Behind the hot reflector of a 1500 W radiant heater, the body needs a back that lets cooling air through but no 12 mm finger. Take the body's centre as datum, x up, y forward, z across. The reflector's troughs reach back to y −24 at x ±41, and its edges end at x ±122, y 38. The front guard's sides have inner faces at x ±129.2, reach back to y −3, and have M4 clearance holes at y 24, z 0 and ±155.5. End plates stand with inner faces at z ±183; their flanges, folded inward with bends that need room, offer tapped M4 holes at x ±30, z ±175 on faces at y −49.2. Screwdrivers work behind y −52. Yearly need: 60,000, with press time for one stroke a piece.

One stroke a piece means a progressive die, so I keep to one sheet, 0.8 mm DC01, one inside bend radius of 1 mm and four folds. Black stoving paint follows, with the threads masked.

The section is a flat back 110 mm wide, two sloping flanks and two short sides that slip inside the guard. The flanks follow the reflector and leave at least 22 mm of air behind its troughs. At the reflector's edges only about 9 mm remains, which I accept.

Each flank has fifteen slots, 5 by 50 mm. Air enters the lower flank and leaves by the upper, and a finger can't pass. The guard's screws need threads here, so six collars are drawn inward and tapped; sheet and collar together hold 2.5 turns of M4. A notch 84 mm wide and 1.5 mm deep at each end clears the bends of the plates' flanges.

CAD program (FreeCAD, mm):

```python
"""Rear shell."""

import math

import FreeCAD as App
import Part
from FreeCAD import Vector

INNER = 183  # middle to an end plate
T, BEND_R = 0.8, 1  # steel sheet, inside radius of folds
SIDE = 130
VENTS, VENT_PITCH, VENT_W = 15, 21.5, 5
REAR_VENT_L = 50
SEAM_Y, SEAM_Z = 24, (-155.5, 0, 155.5)  # screws along the top and the bottom
LAP_Y, KNEE_Y, BACK_X, BACK_Y = 31, -5, 55, -50  # rear shell
SHELL_NOTCH = (84, 1.5)  # clears the bends of the plates' flanges
PLATE_T = 1
OUTER = INNER + PLATE_T
THREAD_D = 4
CLEAR_D = 4.5
COLLAR_H = 1  # tapped: sheet and collar hold 2.5 turns
BACK_FLANGE_X = (-30, 30)
BACK_FLANGE_HOLE = 9

Y_AXIS = Vector(0, 1, 0)


def both_ways(half):
    """A path (x, y) from its right half."""
    return [(-x, y) for x, y in half[::-1]] + list(half)


def on_side(path, i, along):
    """The placement on side i of a path: x along it, y into the metal."""
    start, end = Vector(*path[i], 0), Vector(*path[i + 1], 0)
    way = (end - start).normalize()
    angle = math.degrees(math.atan2(way.y, way.x))
    return App.Placement(start + way * along, App.Rotation(Vector(0, 0, 1), angle))


SHELL = both_ways([(BACK_X, BACK_Y), (SIDE - T, KNEE_Y), (SIDE - T, LAP_Y)])
FACET_L = math.hypot(SIDE - T - BACK_X, KNEE_Y - BACK_Y)
FACET_A = math.atan2(KNEE_Y - BACK_Y, SIDE - T - BACK_X)
BACK_SCREW_Z = OUTER - BACK_FLANGE_HOLE
SHELL_COLLARS = ((0, LAP_Y - SEAM_Y), (4, SEAM_Y - KNEE_Y))

# the inner face of the sheet, its corners mitred
INSIDE = both_ways([
    (BACK_X - T * math.tan(FACET_A / 2), BACK_Y + T),
    (SIDE - 2 * T, KNEE_Y + T * math.tan((math.pi / 2 - FACET_A) / 2)),
    (SIDE - 2 * T, LAP_Y),
])


def trough(path, radius):
    """A solid block that fills the path from side to side, with its folds rounded."""
    corners = [Vector(x, y, -INNER) for x, y in path]
    outline = Part.makePolygon(corners + corners[:1])
    block = Part.Face(outline).extrude(Vector(0, 0, 2 * INNER))
    # the edges along z are the ones centred on z = 0
    folds = [
        e for e in block.Edges
        if abs(e.CenterOfMass.z) < 1 and e.CenterOfMass.y < LAP_Y - 1
    ]
    return block.makeFillet(radius, folds)


def slot(length, width, depth):
    """A slot along x, cut depth each way along y."""
    r = width / 2
    c = length / 2 - r
    a, b = Vector(-c, -depth, -r), Vector(c, -depth, -r)
    d, e = Vector(c, -depth, r), Vector(-c, -depth, r)
    outline = Part.Wire([
        Part.LineSegment(a, b).toShape(),
        Part.Arc(b, Vector(c + r, -depth, 0), d).toShape(),
        Part.LineSegment(d, e).toShape(),
        Part.Arc(e, Vector(-c - r, -depth, 0), a).toShape(),
    ])
    return Part.Face(outline).extrude(Vector(0, 2 * depth, 0))


shell = trough(SHELL, BEND_R + T).cut(trough(INSIDE, BEND_R))

# vents in the two sloping facets
for i in (1, 3):
    vent = slot(REAR_VENT_L, VENT_W, 2)
    vents = Part.makeCompound([
        vent.translated(Vector(0, 0, (n - (VENTS - 1) / 2) * VENT_PITCH))
        for n in range(VENTS)
    ])
    vents.Placement = on_side(SHELL, i, FACET_L / 2)
    shell = shell.cut(vents)

# screw holes and notches in the back
back_screws = [
    Part.makeCylinder(CLEAR_D / 2, 4, Vector(x, BACK_Y - 2, z), Y_AXIS)
    for z in (BACK_SCREW_Z, -BACK_SCREW_Z)
    for x in BACK_FLANGE_X
]
notches = [
    Part.makeBox(
        SHELL_NOTCH[0], 4, 2 * SHELL_NOTCH[1],
        Vector(-SHELL_NOTCH[0] / 2, BACK_Y - 2, z - SHELL_NOTCH[1]),
    )
    for z in (-INNER, INNER)
]
shell = shell.cut(Part.makeCompound(back_screws + notches))

# tapped collars, drawn up from the sheet's underside
for i, along in SHELL_COLLARS:
    seam = on_side(SHELL, i, along)
    collars = Part.makeCompound([
        Part.makeCylinder((THREAD_D + T) / 2, T + COLLAR_H, Vector(0, 0, z), Y_AXIS)
        for z in SEAM_Z
    ])
    threads = Part.makeCompound([
        Part.makeCylinder(THREAD_D / 2, 6, Vector(0, -3, z), Y_AXIS)
        for z in SEAM_Z
    ])
    collars.Placement = seam
    threads.Placement = seam
    shell = shell.fuse(collars).cut(threads)

result = shell.removeSplitter()
Part.show(result)
```
